An air-driven gripper finger is moulded in silicone, Shore 40A, with its chambers open on the inner side. Your piece closes them, forms the face that touches food, and makes the finger curl by stretching less than the chamber walls, which are 0.8 mm thick.

Datum: the middle of the finger where it leaves its holder. The finger's flange is 44.6 mm wide from 5 mm above the datum down to it. It then narrows in a smooth curve to 39.8 mm at 12 mm down, 29.2 at 24 and 0.4 at 43. The chambers are slots 1.6 to 2 mm wide, at up to 120 kPa.

At the top, a clamp presses on the food side. Its recess is 1.8 mm deep and 1.3 mm high, ending level with the finger's top edge, and must hold the piece against being pulled down. Expect frequent washing. Forty a year.

The cover has to bend easily yet stretch less than the 0.8 mm chamber walls. At 1.5 mm it is nearly twice as thick as they are, and it spans slots of only 2 mm or less, so it bulges little.

It is food-grade silicone, Shore 40A, like the finger. Liquid silicone then bonds the two into one piece, and they flex together. The outline matches the flange exactly, so the bond runs out to every edge and leaves no step for food.

The food side is flat and plain, apart from one bead at the top, 36 mm long and 1.5 mm square. It enters the clamp's recess, whose 1.3 mm height squeezes it by 0.2 mm, and it stops the cover sliding down.

The mould is simple: a shallow tray with a groove for the bead, closed by a flat plate on the bond face.

The model, in FreeCAD:

```python
"""Finger cover."""

import FreeCAD as App
import Part
from FreeCAD import Vector

FINGER_SPAN, FINGER_L, SEAM_GAP = 45, 43, 0.2  # four fingers stand in a square, and the span lies between the inner faces of opposite ones
SHIELD, POINT_W = ((12, 19.9), (24, 14.6)), 0.4  # depth and half width along the flange's edge, and the flat at its point
COVER_T = 1.5
ROOT_L = 5
BEAD_W, BEAD_H, BEAD_L = 1.5, 1.5, 36
FLANGE_W = FINGER_SPAN - 2 * SEAM_GAP


def level(height):
    """The plane at a height over the inner face: x across, y up."""
    return App.Placement(Vector(0, -height, 0), App.Rotation(Vector(1, 0, 0), 90))


def shield():
    """The outline of cover and flange. When all four fingers curl, its edges meet those of the fingers beside it, on the square's diagonals."""
    edge = [(FLANGE_W / 2, 0), *[(half, -depth) for depth, half in SHIELD], (POINT_W / 2, -FINGER_L)]
    root = Part.makePolygon([
        Vector(FLANGE_W / 2, 0, 0),
        Vector(FLANGE_W / 2, ROOT_L, 0),
        Vector(-FLANGE_W / 2, ROOT_L, 0),
        Vector(-FLANGE_W / 2, 0, 0),
    ])
    point = Part.makeLine(Vector(-POINT_W / 2, -FINGER_L, 0), Vector(POINT_W / 2, -FINGER_L, 0))
    sides = []
    for side in (-1, 1):
        curve = Part.BSplineCurve()
        curve.interpolate([Vector(side * x, y, 0) for x, y in edge])
        sides.append(curve.toShape())
    return Part.Face(Part.Wire([root, sides[0], point, sides[1]]))


cover = shield().transformed(level(0).toMatrix()).extrude(Vector(0, -COVER_T, 0))
# bead that the root clamp holds
bead = Part.makeBox(BEAD_L, BEAD_W, BEAD_H, Vector(-BEAD_L / 2, 0, ROOT_L - BEAD_H))
cover = cover.fuse(bead).removeSplitter()

result = cover
Part.show(result)
```
